This hub joins a rubber tyre to the plastic gearmotor shaft of a small classroom robot. Distances run outward along the shaft from the gearbox face.

- Shaft: 5.4 mm across, with two flats 3.7 mm apart from 1 mm (a shoulder) to 9 mm (the end).
- A fixed wall fills 0 to 4 mm, with a 9.4 mm hole round the shaft. Two screw heads stand on it up to 6.4 mm, centred 22.3 mm from the axis.
- The tyre is 15 mm wide and 65 mm across, and sits from 7.5 to 22.5 mm. It is stretched on and must not creep off sideways.
- Torque up to 0.06 N m; 6 N of wheel load.
- Pushed on and pulled off by hand, without a screw.
- Needed: 10,000 a year.

The flats begin inside the wall, so a hub that stayed outside it would grip 5 mm of them at most. I give this one a nose of 7.8 mm that passes through the hole with about 0.75 mm to spare and stops at the shoulder. It then uses all 8 mm.

The socket's flats are parallel and 0.07 mm tight, so they grip evenly. Its rounds are drafted and clear of the shaft. I estimate 70 N to push it on, to be tested. At stall each flat takes 60 N mm / 2.6 mm = 23 N, about 1.5 MPa on average over the half that bears.

ABS is moulded in one shot. A 2.8 mm web with eight holes and eight ribs joins the boss to the rim, and the open back stays clear of the screw heads.

The tyre's bed is 59.2 mm across, with a step down to 57 mm at each edge, so lips on the tyre can hook over it. The mould parts round the middle of the bed, where the tyre hides the gate.

CAD program (CadQuery, mm):

```python
"""Wheel hub. z = 0 is its rim's inner edge, 7.5 mm out from the gearbox face, and +z runs outward.
FLAP_IN and FLAP_OUT are the fixed wall's two faces; they and WHEEL_IN are measured from the robot's middle."""

import math
import cadquery as cq

DRAFT = 1
FINE_DRAFT = 0.6
SLOPE = math.tan(math.radians(DRAFT))
FINE_SLOPE = math.tan(math.radians(FINE_DRAFT))
WALL = 4
FLAP_OUT = 79.5
FLAP_IN = FLAP_OUT - WALL
SHAFT_D, SHAFT_FLATS, SHAFT_OUT, SHAFT_FLAT_L = 5.4, 3.7, 9, 8  # TT wheel shaft, alike at both ends
WHEEL_W = 15
WHEEL_IN = 83
RIM_D, RIM_INNER_D, BED_D, DRUM_D, LIP_W = 57, 50, 59.2, 52.4, 2
DISH, WEB = 3.2, 2.8
DOME_D, DOME_H = 18, 2
HUB_BOSS_D, HUB_BOSS_OUT, HUB_CORE_D = 9, 2.7, 3
HUB_NOSE_D = 7.8  # reaches into the wall's hole, and so takes the whole length of the shaft's flats
HUB_GRIP, HUB_PLAY = 0.07, 0.03  # the socket is tight across the TT shaft's flats and clear of its rounds, so that a hand pushes the wheel on
WHEEL_HOLES, WHEEL_HOLE_D, WHEEL_HOLE_CIRCLE = 8, 7.6, 31
RIB_T, RIB_FROM = 1.4, 2.5
SHAFT_SHOULDER = SHAFT_OUT - SHAFT_FLAT_L  # the hub is pressed on up to here
WEB_TOP = WHEEL_W - DISH
WEB_UNDER = WEB_TOP - WEB
HUB_NOSE_OUT = WHEEL_IN - FLAP_IN - SHAFT_SHOULDER
SOCKET_L = SHAFT_FLAT_L + 0.3
SOCKET_END = SOCKET_L - HUB_NOSE_OUT
BED_FALL = (WHEEL_W / 2 - LIP_W) * SLOPE


def hub_socket():
    """The room for the TT shaft. Its rounds have draft; its flats have none, and grip evenly along the shaft."""
    mouth = cq.Workplane("XY", origin=(0, 0, SOCKET_END - SOCKET_L))
    rounds = mouth.circle((SHAFT_D + HUB_PLAY) / 2 + SOCKET_L * FINE_SLOPE).extrude(SOCKET_L, taper=FINE_DRAFT)
    flats = mouth.box(HUB_NOSE_D, SHAFT_FLATS - HUB_GRIP, SOCKET_L, centered=(True, True, False))
    return rounds.intersect(flats)


def make_wheel_hub():
    mid, bed, rim, inner, drum, dome, boss, nose = WHEEL_W / 2, BED_D / 2, RIM_D / 2, RIM_INNER_D / 2, DRUM_D / 2, DOME_D / 2, HUB_BOSS_D / 2, HUB_NOSE_D / 2
    points = [(0, -HUB_NOSE_OUT), (nose, -HUB_NOSE_OUT), (nose + (HUB_NOSE_OUT - HUB_BOSS_OUT) * SLOPE, -HUB_BOSS_OUT), (boss, 1 - HUB_BOSS_OUT),
              (boss + (WEB_UNDER + HUB_BOSS_OUT) * SLOPE, WEB_UNDER + DOME_H), (dome - WEB, WEB_UNDER + DOME_H), (dome - WEB + 1, WEB_UNDER),
              (drum - WEB_UNDER * SLOPE, WEB_UNDER), (drum, 0), (rim - LIP_W * SLOPE, 0), (rim, LIP_W), (bed - BED_FALL, LIP_W), (bed, mid), (bed - BED_FALL, WHEEL_W - LIP_W), (rim, WHEEL_W - LIP_W), (rim - LIP_W * SLOPE, WHEEL_W),
              (inner, WHEEL_W), (inner - 0.6, WEB_TOP), (dome, WEB_TOP), (dome - 0.6, WEB_TOP + DOME_H), (0, WEB_TOP + DOME_H)]
    section = (
        cq.Sketch()
        .polygon(points + points[:1])
        .vertices(">Y").fillet(0.6).reset()
        .vertices(cq.selectors.BoxSelector((0, WEB_TOP - 0.01, -1), (bed, WEB_TOP + 0.01, 1))).fillet(0.6).reset()
        .vertices(cq.selectors.NearestToPointSelector((dome - 0.6, WEB_TOP + DOME_H, 0))).fillet(1.3).reset()
    )
    hub = cq.Workplane("XZ").placeSketch(section).revolve(360, (0, 0, 0), (0, 1, 0))
    ribs = (
        cq.Workplane("XY", origin=(0, 0, WEB_UNDER + DOME_H))
        .polarArray((boss + drum) / 2, 180 / WHEEL_HOLES, 360, WHEEL_HOLES)
        .rect(drum - boss + 1, RIB_T)
        .extrude(RIB_FROM - WEB_UNDER - DOME_H, taper=FINE_DRAFT)
    )
    holes = (
        cq.Workplane("XY", origin=(0, 0, WEB_TOP))
        .polarArray(WHEEL_HOLE_CIRCLE / 2, 0, 360, WHEEL_HOLES)
        .circle(WHEEL_HOLE_D / 2)
        .extrude(-WEB, taper=3)
    )
    hub = hub.union(ribs).cut(holes).cut(hub_socket())
    hub = hub.newObject(hub.faces("<Z").val().innerWires()[0].Edges()).chamfer(0.3)
    core = cq.Solid.makeCone(HUB_CORE_D / 2, HUB_CORE_D / 2 - 0.1, WEB_UNDER + DOME_H - SOCKET_END, pnt=cq.Vector(0, 0, SOCKET_END))
    return hub.cut(cq.Workplane(obj=core))


result = make_wheel_hub()
```
